For the push button in the underside of a pool robot we need a cover that keeps water out, lets a thumb work the button and shows its lamp.

- Datum: the seat under the switch's head. Outward is toward the pool.
- Head: Ø22, 2 mm outward; button Ø14.5, 0.3 mm prouder, travel 2.5 mm into a Ø14.7 opening.
- Light ring: Ø14.7 to 16.9 on the head's face.
- Steel shim: Ø26, from 0 to 1 mm inward.
- Housing: well Ø29.1 to 29.4, with a flat end 2.2 mm inward; a collar Ø21.4 reaches from there to the shim.
- The underside of the robot lies 4.3 mm outward; nothing may pass it.
- Pressure: 0.25 bar from the pool, 0.5 bar in the leak test.
- Chlorinated water and sun.
- 30,000 a year.

The cover has to stretch, seal and pass light, which points to translucent silicone, pressed in a mould that the lip can be stripped from.

Sealing comes first. Between shim and housing there is 1.2 mm; I make the lip 1.5 mm thick, so it is squeezed by 20%. Its 22.2 mm bore clears the collar, and a step holds the shim.

Outside, the boot is 29 mm across and ends level with the underside. A thick middle, 1.9 mm over a 6 mm circle, takes the thumb. Between 11 and 17 mm diameter the skin is only 1.0 to 1.1 mm thick. That ring flexes, and it lies right over the lamp, so the light has least to pass through there.

Pressing the button 2.5 mm stretches the skin from the pad's edge to the rim of the opening, 4.35 mm, to about 5.0 mm. That is 15%, little for silicone. At rest 0.1 mm of air is left over the button, so the boot doesn't hold it down. Under water, 0.25 bar on the button's 165 mm² makes 4 N, which has to be tested against its spring.

The part in FreeCAD (millimetres):

```python
"""Switch boot."""

import FreeCAD as App
import Part
from FreeCAD import Vector

SWITCH_HEAD = (22, 2)
BOOT_D = 29
BOOT_LIP = 1.5
SWITCH_SHIM = (26, 1)

r, head, face, shim, lip = BOOT_D / 2, SWITCH_HEAD[0] / 2 + 0.1, -SWITCH_HEAD[1] - 0.4, SWITCH_SHIM[0] / 2 + 0.1, SWITCH_SHIM[1]
points = [(head, lip), (shim, lip), (shim, 0), (head, 0), (head, face), (0, face), (0, face - 1.9), (3, face - 1.9), (5.5, face - 1.1), (8.5, face - 1), (9.5, face - 1.6),
          (r - 1, face - 1.6), (r, face - 0.8), (r, lip + BOOT_LIP - 0.8), (r - 0.8, lip + BOOT_LIP), (head, lip + BOOT_LIP)]
profile = Part.Face(Part.makePolygon([Vector(x, 0, z) for x, z in points + points[:1]]))
boot = profile.revolve(Vector(0, 0, 0), Vector(0, 0, 1), 360)

result = boot
Part.show(result)
```
